A wire feeder weighing 28 kg stands on a painted aluminium shelf, and its case can carry welding voltage, so no metal path may exist between the two. Each of its four feet has an M6 thread in its underside, reached by a screw from below through a 12.4 mm hole in the 10 mm shelf. The same part is to go in from above and from below at every foot, which makes 320 a year. It sees workshop dust and the jolts of a moving carriage.

Used in pairs, the part must keep the screw off the hole's wall, the foot off the shelf and the screw's head off the underside. A collared bush does all three. I turn it from acetal rod, which insulates and cuts cleanly; 320 a year would not repay a mould.

The spigot is 12 mm across and 4.5 mm long. Two of them fill 9 mm of the 10 mm shelf, so they never meet and both collars seat. The bore is 6.6 mm for the M6 screw, which leaves 2.7 mm of wall.

The collar is 24 mm across and 4 mm thick, so the path from a 10 mm screw head over its edge to the shelf is about 11 mm. Two paths are shorter. The feeder's flat underside covers the upper collar, so only the 4 mm of its edge part case and shelf; and in the 1 mm between the spigots the screw can come within 2.7 mm of the hole's wall. Welding voltage, about 100 V, jumps neither, but metal dust can bridge the 4 mm, so the upper collars must be kept clean. The feeder puts about 70 N on a foot on average, but a full spool sits just behind the rear pair, which carry about 110 N each; that is still little for the collar. The screw needs a light hand, though: the head bears on 44 mm² of plastic, and 1 kN already means 23 N/mm².

CAD program (build123d, mm):

```python
"""Insulating bush."""

import math
from functools import cache
from build123d import *

CLEAR = {3: 3.4, 4: 4.5, 5: 5.5, 6: 6.6, 8: 9, 10: 11}
BUSH_D, BUSH_COLLAR, BUSH_T = 12, 24, 4


def outline(points, plane=Plane.XY):
    """A face through points (u, v); a third number rounds that corner."""
    with BuildSketch() as sketch:
        with BuildLine():
            Polyline(*[p[:2] for p in points], close=True)
        make_face()
        for radius in {p[2] for p in points if len(p) > 2}:
            spots = [p for p in points if p[2:] == (radius,)]
            fillet([v for v in sketch.vertices() if any(math.dist(p[:2], (v.X, v.Y)) < 1e-6 for p in spots)], radius)
    return plane * sketch.sketch


def turned(points):
    """A half section (diameter, z), to be revolved about Z."""
    return outline([(p[0] / 2, *p[1:]) for p in points], Plane.XZ)


def revolved(section):
    with BuildPart() as part:
        revolve(turned(section), Axis.Z)
    return part.part


BUSH_SECTION = [(CLEAR[6], -4.5), (BUSH_D - 1, -4.5), (BUSH_D, -4), (BUSH_D, 0), (BUSH_COLLAR, 0), (BUSH_COLLAR, BUSH_T), (CLEAR[6], BUSH_T)]


@cache
def make_bush():
    return revolved(BUSH_SECTION)


result = make_bush()
```
